One side wall of a camera gimbal's frame holds the free-running end of the tilt axis, opposite the servo. With the tilt axis as datum and x aft, it takes a ball bearing 8 mm outside and 3 mm wide, with a 9.2 x 0.6 mm flange on the inner face, and is held by M3 screws at (48, ±11) into two cross posts and at (76, ±7) into the crosspiece that carries the frame. The bearing brings half of at most 0.29 kg, so about 4 N at 3 g; it flies in drizzle, and 50 are wanted each year.

With 4 N on the bearing, weight and a true seat matter more than strength, so 2 mm phenolic laminate is enough. The seat is reamed to 7.98 mm, a 0.02 mm press on the bearing's ring. The flange rests on the inner face and sets the bearing's depth, so the seat can run straight through, and everything is cut in one set-up.

The plate runs from 15 mm ahead of the axis to 84 mm behind it and is 32 mm high, which leaves over 3 mm of laminate round the upper and lower post holes. Its upper corners are cut off at a slant, all corners have a 3 mm radius, and a 21 x 7 mm window lies between axis and posts. The screw holes are 3.2 mm, so the plate can shift 0.1 mm and also turn a little. The screws lie up to 18 mm from their common middle and the bearing 62 mm from it, so the bearing's height follows from the screws only to within 0.1 x 62 / 18, about 0.35 mm. The screws are therefore tightened last, with the tilt axle in the bearing, so that the axle sets the bearing's height.

The part in FreeCAD (millimetres):

```python
"""Idler side plate.

x points aft and y up. The origin lies 7 mm aft of the tilt axis, at its height, in the outer face; the inner face is z = 2.
"""

import math

import FreeCAD as App
import Part
from FreeCAD import Vector

M3_CLEAR = 3.2
LAMINATE_GRIP = 0.02
PLATE_T = 2
TILT_X = -7
IDLER_BEARING = (4, 8, 3, 9.2, 0.6)
YOKE_X = 65
YOKE_T = 8
YOKE_SCREW_PITCH = 14
SIDE_OUTLINE = [(-22, -16), (77, -16), (77, 3), (69, 16), (-9, 16), (-22, 4)]  # x, and height over the axes
SIDE_WINDOW = (19, -7, 21, 7)
POST_X = 41
POST_PITCH = 22


def rounded(points, radius):
    """An outline with all its corners rounded."""
    corners = [Vector(x, y, 0) for x, y in points]
    arcs = []
    for before, corner, after in zip([corners[-1], *corners[:-1]], corners, [*corners[1:], corners[0]]):
        back = (before - corner).normalize()
        ahead = (after - corner).normalize()
        half = back.getAngle(ahead) / 2
        setback = radius / math.tan(half)
        middle = corner + (back + ahead).normalize() * (radius / math.sin(half) - radius)
        arcs.append((corner + back * setback, middle, corner + ahead * setback))
    edges = []
    for arc, following in zip(arcs, [*arcs[1:], arcs[0]]):
        edges.append(Part.Arc(*arc).toShape())
        edges.append(Part.LineSegment(arc[2], following[0]).toShape())
    return Part.Face(Part.Wire(edges))


FRAME_SCREWS = [(x, side * pitch / 2) for x, pitch in ((POST_X, POST_PITCH), (YOKE_X + YOKE_T / 2, YOKE_SCREW_PITCH)) for side in (-1, 1)]


def side_plate(openings):
    plate = rounded(SIDE_OUTLINE, 3).extrude(Vector(0, 0, PLATE_T))
    screws = [Part.makeCylinder(M3_CLEAR / 2, PLATE_T, Vector(x, y, 0)) for x, y in FRAME_SCREWS]
    return plate.cut(screws + openings)


x, y, length, height = SIDE_WINDOW
window = [
    (x - length / 2, y - height / 2),
    (x + length / 2, y - height / 2),
    (x + length / 2, y + height / 2),
    (x - length / 2, y + height / 2),
]
openings = [
    Part.makeCylinder((IDLER_BEARING[1] - LAMINATE_GRIP) / 2, PLATE_T, Vector(TILT_X, 0, 0)),
    rounded(window, 2).extrude(Vector(0, 0, PLATE_T)),
]

result = side_plate(openings)
Part.show(result)
```
